Rear shell of a 60 mm square servo motor, between stator frame and encoder. Stations from its front face; x, y from the axis, y up.

- Frame: spigot Ø54.98 × 3.5; Ø3 pin at (−15.6, −25.6).
- M3 tie screws at (25.6, 15.6) and quarter turns, heads seated at 32.5. M5 heads, Ø8.5, pass at (±24.75, ±24.75).
- Brake: Ø51, back at 30.5, M3 threads on Ø34.5 at 60°, 180°, 300°.
- Bearing: Ø26, rear end at 37.5, pushing rearward with 194 N.
- Encoder: ring Ø45.96 on the rear face, 39.5; M2.5 screws on Ø40 at 0°, 120°, 240°; Ø2 pin at 90°. Its Ø13 hub passes the centre; its Ø18.4 collar may land on that face.
- Cover: gasket bore Ø49.6; M2.5 screws at (15, 25) and quarter turns.
- Top outlet: base y 29.5, 20 wide, to 10.5; M2 at x ±6.6, 7.1; plug 2.7 × 1.6 at 6.55.
- Dies without side slides. 20,000 yearly.

Everything but the outlet lies along the axis, so a die that opens straight can cast it in A380. The outside leans 0.85°. The outlet's seat, threads and Ø4.2 plug hole are cut afterwards.

The Ø55 spigot socket and the Ø26.02 bearing seat are both turned from the front, which keeps the shaft true to the stator. The bearing stops on a lip 2 mm thick, which the 194 N shears at its root with 194 / (π × 26 × 2) = 1.2 MPa. The lip's Ø16 hole passes the hub and leaves a landing for the collar.

The rear wall is 3.5 mm thick. A bearing boss, screw bosses and six ribs rise from it to 30.5, where the brake sits. On the rear face a rim 2 mm high serves two neighbours: its Ø46 inside centres the encoder ring, its Ø49.4 outside the gasket. Tie and brake screw heads sink below that face.

The part in CadQuery (millimetres):

```python
"""Brake housing. z = 0 is its front face and z points to the rear.
Names in _AT and _END are stations behind the motor's flange face, which lies 62.5 in front of this part."""

from math import cos, radians, sin, tan
import cadquery as cq

SLIP = 0.02
LEAD_IN = 0.3
STOCK = 0.5
CAST_R = 0.6
PIN_D = 2
LONG_DRAFT = 0.85
CORE_DRAFT = 1.8
PIN_DRAFT = 3.5
PITCH = {2: 0.4, 2.5: 0.45, 3: 0.5}  # ISO 261
CLEARANCE = {2: 2.4, 2.5: 2.9, 3: 3.4}  # ISO 273, medium
SIDE = 60
RELIEF = 10
RELIEF_R = 4.5
LOBE_R = 2
HOUSING_AT = 62.5
REAR_AT = 102
CORNER_R = 43  # a circle that clears the corners
SPIGOT_D = 55
SPIGOT_L = 3.5
SOCKET_LEAD = 0.9
TIE = 3
TIE_XY = (25.6, 15.6)
TIE_HEAD_AT = 95
TIE_SINK_D = 5.9
DOWEL_D = 3
DOWEL_IN = 5
DOWEL_XY = (-15.6, -25.6)
REAR_BEARING = (10, 26, 8)
REAR_BEARING_AT = 92
BRAKE_D = 51
BRAKE_SEAT_AT = 93
CARRIER_L = 22.5
BEARING_RELIEF_D = 22
BEARING_RELIEF = 0.6
MOUNT_SCREW = 3
MOUNT_CIRCLE = 34.5
MOUNT_START = 60
MOUNT_SINK = 3.5
HOUSING_BORE, REAR_WALL_T, REAR_BOSS_D, MOUNT_BOSS_D, RING_BOSS_D, RIB_T = 53, 3.5, 31, 8, 5.5, 2.5
LIP_BORE, RIM_D, RIM_BORE, RIM_H = 16, 49.4, 46, 2
BRAKE_PLUG_HOLE = 4.2
RING_CIRCLE = 40
RING_SCREW = 2.5
RING_PIN_ANGLE = 90
SMALL_SOCKET = (4, 4.2, 2.9)
COVER_RECESS_AT = 127.5
COVER_SCREW, COVER_SCREW_L, COVER_XY = 2.5, 30, (15, 25)
POWER_AT = 44
POWER_W = 20
POWER_L = 29
POWER_SCREW = 2
POWER_SCREW_X = 6.6
POWER_SCREW_Y = (8.8, 25.6)
POWER_SEAT = 29.5
SEAT_PLAY = 0.5
WINDOW_R = 1.5
HOUSING_L = REAR_AT - HOUSING_AT
SOCKET_DEPTH = SPIGOT_L + LEAD_IN
REAR_BEARING_END = REAR_BEARING_AT + REAR_BEARING[2]
CARRIER_AT = BRAKE_SEAT_AT - CARRIER_L
BRAKE_PLUG_AT = CARRIER_AT - SMALL_SOCKET[2] / 2


def slope(degrees):
    return tan(radians(degrees))


def polar(r, degrees):
    return r * cos(radians(degrees)), r * sin(radians(degrees))


def circle_of(d, count, start=0):
    return [polar(d / 2, start + 360 * k / count) for k in range(count)]


def pinwheel(x, y):
    """The point, and its copies at each quarter turn."""
    return [(x, y), (-y, x), (-x, -y), (y, -x)]


def drill_depth(d, depth):
    return depth + 2 * PITCH[d]


TIES = pinwheel(*TIE_XY)
COVER_SCREWS = pinwheel(*COVER_XY)
MOUNT_SCREWS = circle_of(MOUNT_CIRCLE, 3, MOUNT_START)
RING_SCREWS = circle_of(RING_CIRCLE, 3)
TAIL_SCREWS = [(side * POWER_SCREW_X, POWER_AT + POWER_SCREW_Y[1]) for side in (-1, 1)]
RING_PIN = polar(RING_CIRCLE / 2, RING_PIN_ANGLE)
COVER_THREAD = REAR_AT - (COVER_RECESS_AT - COVER_SCREW_L) + 0.7
HOUSING_SEAT, HOUSING_LIP = BRAKE_SEAT_AT - HOUSING_AT, REAR_BEARING_END - HOUSING_AT
HOUSING_INSIDE = [
    (SPIGOT_D / 2 + LEAD_IN, 0),
    (SPIGOT_D / 2, SOCKET_LEAD),
    (SPIGOT_D / 2, SOCKET_DEPTH),
    (BRAKE_D / 2 + LEAD_IN, SOCKET_DEPTH),
    (BRAKE_D / 2 + LEAD_IN, HOUSING_SEAT),
    (REAR_BEARING[1] / 2 + LEAD_IN, HOUSING_SEAT),
    ((REAR_BEARING[1] + SLIP) / 2, HOUSING_SEAT + LEAD_IN),
    ((REAR_BEARING[1] + SLIP) / 2, HOUSING_LIP),
    (BEARING_RELIEF_D / 2, HOUSING_LIP),
    (BEARING_RELIEF_D / 2, HOUSING_LIP + BEARING_RELIEF),
    (LIP_BORE / 2, HOUSING_LIP + BEARING_RELIEF),
    (LIP_BORE / 2, HOUSING_L + STOCK),
]
HOUSING_REAR = [
    (RIM_BORE / 2 - 1, HOUSING_L + RIM_H),
    (RIM_D / 2 - LEAD_IN, HOUSING_L + RIM_H),
    (RIM_D / 2, HOUSING_L + RIM_H - LEAD_IN),
    (RIM_D / 2, HOUSING_L),
    (CORNER_R, HOUSING_L),
]
HOUSING_RECESS = [
    (RIM_BORE / 2 + LEAD_IN, HOUSING_L + RIM_H),
    (RIM_BORE / 2, HOUSING_L + RIM_H - LEAD_IN),
    (RIM_BORE / 2, HOUSING_L),
    (LIP_BORE / 2 - 0.5, HOUSING_L),
]


def turned(points):
    """A half section through the axis, revolved."""
    return cq.Workplane("XZ").polyline(points).close().revolve(360, (0, 0, 0), (0, 1, 0))


def beyond(contour, z):
    """What a facing cut takes: all between the contour and the level z."""
    return turned([*contour, (contour[-1][0], z), (contour[0][0], z)])


def within(contour):
    """What a boring cut takes: all between the contour and the axis."""
    return turned([(0, contour[0][1]), *contour, (0, contour[-1][1])])


def outline():
    """The body's section: a square whose corners are relieved for the mounting bolts."""
    return (
        cq.Sketch()
        .rect(SIDE, SIDE)
        .rarray(SIDE, SIDE, 2, 2)
        .rect(2 * RELIEF, 2 * RELIEF, mode="s")
        .reset()
        .vertices("not(<X or >X or <Y or >Y)")
        .fillet(RELIEF_R)
        .reset()
        .vertices("<X or >X or <Y or >Y")
        .fillet(LOBE_R)
        .reset()
    )


def cast_brake_housing():
    floor, lean = HOUSING_L - REAR_WALL_T, slope(PIN_DRAFT)
    rise = floor - HOUSING_SEAT + STOCK

    def bosses(d, points):
        """Drafted bosses on the floor, d being their diameter at the root."""
        cone = cq.Solid.makeCone(d / 2 - rise * lean, d / 2, rise, cq.Vector(0, 0, -rise))
        return (
            cq.Workplane("XY", origin=(0, 0, floor))
            .pushPoints(points)
            .eachpoint(lambda loc: cone.moved(loc), True)
        )

    body = (
        cq.Workplane("XY", origin=(0, 0, -STOCK))
        .placeSketch(outline())
        .extrude(HOUSING_L + 2 * STOCK, taper=LONG_DRAFT)
    )
    rim = turned([
        (RIM_BORE / 2 - STOCK - RIM_H * lean, HOUSING_L + STOCK),
        (RIM_BORE / 2 - STOCK, HOUSING_L + RIM_H + STOCK),
        (RIM_D / 2 + STOCK, HOUSING_L + RIM_H + STOCK),
        (RIM_D / 2 + STOCK + RIM_H * lean, HOUSING_L + STOCK),
    ])
    core = (
        cq.Workplane("XY", origin=(0, 0, -STOCK))
        .circle(HOUSING_BORE / 2)
        .extrude(floor + STOCK, taper=CORE_DRAFT)
    )
    # bearing boss, screw bosses and ribs: the brake sits on them
    ribs = (
        cq.Workplane(cq.Plane(origin=(0, 0, floor), xDir=(1, 0, 0), normal=(0, 0, -1)))
        .polarArray((REAR_BOSS_D + HOUSING_BORE) / 4, 0, 360, 6)
        .rect((HOUSING_BORE - REAR_BOSS_D) / 2 + 1, RIB_T + 2 * rise * lean)
        .extrude(rise, taper=PIN_DRAFT)
    )
    return (
        body.union(rim)
        .cut(core)
        .union(ribs)
        .union(bosses(MOUNT_BOSS_D, MOUNT_SCREWS))
        .union(bosses(RING_BOSS_D, RING_SCREWS))
        .union(bosses(REAR_BOSS_D + 2 * rise * lean, [(0, 0)]))
        .edges()
        .filter(lambda e: all(abs(e.positionAt(t).z - floor) < 0.001 for t in (0, 0.5, 1)))
        .fillet(CAST_R)
    )


part = (
    cast_brake_housing()
    .cut(cq.Workplane("XY").rect(2 * SIDE, 2 * SIDE).extrude(-2 * STOCK))
    .cut(within(HOUSING_INSIDE))
    .cut(beyond(HOUSING_REAR, HOUSING_L + RIM_H + 1))
    .cut(within(HOUSING_RECESS))
)

part = (
    part.copyWorkplane(cq.Workplane("XY", origin=(0, 0, HOUSING_L)))
    .pushPoints(TIES)
    .cboreHole(CLEARANCE[TIE], TIE_SINK_D, REAR_AT - TIE_HEAD_AT)
    .pushPoints(MOUNT_SCREWS)
    .cboreHole(CLEARANCE[MOUNT_SCREW], TIE_SINK_D, MOUNT_SINK)
    .pushPoints(RING_SCREWS)
    .hole(RING_SCREW)
    # threads at their major diameter, with the drilled holes under them
    .pushPoints(COVER_SCREWS)
    .cboreHole(COVER_SCREW - PITCH[COVER_SCREW], COVER_SCREW, COVER_THREAD, drill_depth(COVER_SCREW, COVER_THREAD))
    .pushPoints([RING_PIN])
    .hole(PIN_D, REAR_WALL_T)
)
part = part.cut(cq.Workplane("XY").pushPoints([DOWEL_XY]).circle(DOWEL_D / 2).extrude(DOWEL_IN))

# under the power outlet: its seat and screws, and the hole for the brake plug
# seen from the top, x to the right as seen from the shaft, y the station
from_top = cq.Plane(origin=(0, 0, -HOUSING_AT), xDir=(-1, 0, 0), normal=(0, 1, 0))
power_seat = (
    cq.Workplane(from_top)
    .workplane(offset=POWER_SEAT)
    .center(0, POWER_AT + POWER_L / 2)
    .rect(POWER_W + 2 * SEAT_PLAY, POWER_L + 2 * SEAT_PLAY)
    .extrude(1)
    .edges("|Y")
    .fillet(WINDOW_R)
)
part = (
    part.cut(power_seat)
    .copyWorkplane(cq.Workplane(from_top).workplane(offset=SIDE / 2))
    .pushPoints(TAIL_SCREWS)
    .hole(POWER_SCREW, RELIEF)
    .pushPoints([(0, BRAKE_PLUG_AT)])
    .hole(BRAKE_PLUG_HOLE, RELIEF)
)

result = part
```
